A lifting magnet on a robot gripper is knocked by rough castings. Each long side needs a guard; both guards are the same piece.

- The magnet's side is 356 mm long and 144 high. Four M5 threads lie at the corners of a rectangle 336 by 124 in its middle.
- The poles stand 6 mm below the side's lower edge and must touch the casting first.
- End sheets lie across both ends of the side, so the guard may not be longer than it.
- The guard must not draw off the magnet's field.
- About a fifth of the side or more should stay open to the air, with no opening that takes a finger-sized lump of 12 mm.
- 2,000 a year.

Steel would lead part of the field past the poles, so the guard is aluminium. 5052-H32 in 1.5 mm takes knocks and dents rather than cracks, and the magnet's side backs it.

It is 356 by 142 mm. That leaves 1 mm at the top and bottom edges, and the pole ends stand 7 mm below the guard.

The openings are 159 round holes of 10 mm in staggered rows, 11 mm apart. Together they open a quarter of the sheet, and the webs between them are still 5.5 mm wide. Round holes leave no corners where a dent could start a tear.

Four 5.5 mm holes take the screws, clear of the pattern. All of it is laser cut in one go from flat sheet, and the edges are broken by 0.3 mm. With no bends and a symmetrical pattern, one piece fits either side.

The model, in CadQuery:

```python
"""Magnet guard."""

import cadquery as cq

DEBURRED = 0.3  # the break of a brushed or filed edge
CLEARANCE = {3: 3.4, 4: 4.5, 5: 5.5, 6: 6.6, 8: 9, 10: 11, 12: 13.5, 16: 17.5, 20: 22}
MAGNET = (356, 96, 150)
POLE_PROUD = 6
GUARD_THICK = 1.5
GUARD_HOLE = 10
GUARD_PITCH = 22
GUARD_SCREWS = (336, 124)
GUARD_CORNER = 3
GUARD_SPOTS = [(GUARD_PITCH * column / 2, GUARD_PITCH * row / 2) for row in range(-5, 6) for column in range(-14, 15) if (row + column) % 2 == 0]


def make_magnet_guard():
    return (
        cq.Workplane("XY")
        .box(MAGNET[0], MAGNET[2] - POLE_PROUD - 2, GUARD_THICK, centered=(True, True, False))
        .edges("|Z")
        .fillet(GUARD_CORNER)
        .faces(">Z")
        .workplane(origin=(0, 0, 0))
        .rect(*GUARD_SCREWS, forConstruction=True)
        .vertices()
        .hole(CLEARANCE[5])
        .faces(">Z")
        .workplane(origin=(0, 0, 0))
        .pushPoints(GUARD_SPOTS)
        .hole(GUARD_HOLE)
        .faces("|Z")
        .edges()
        .chamfer(DEBURRED)
    )


result = make_magnet_guard()
```
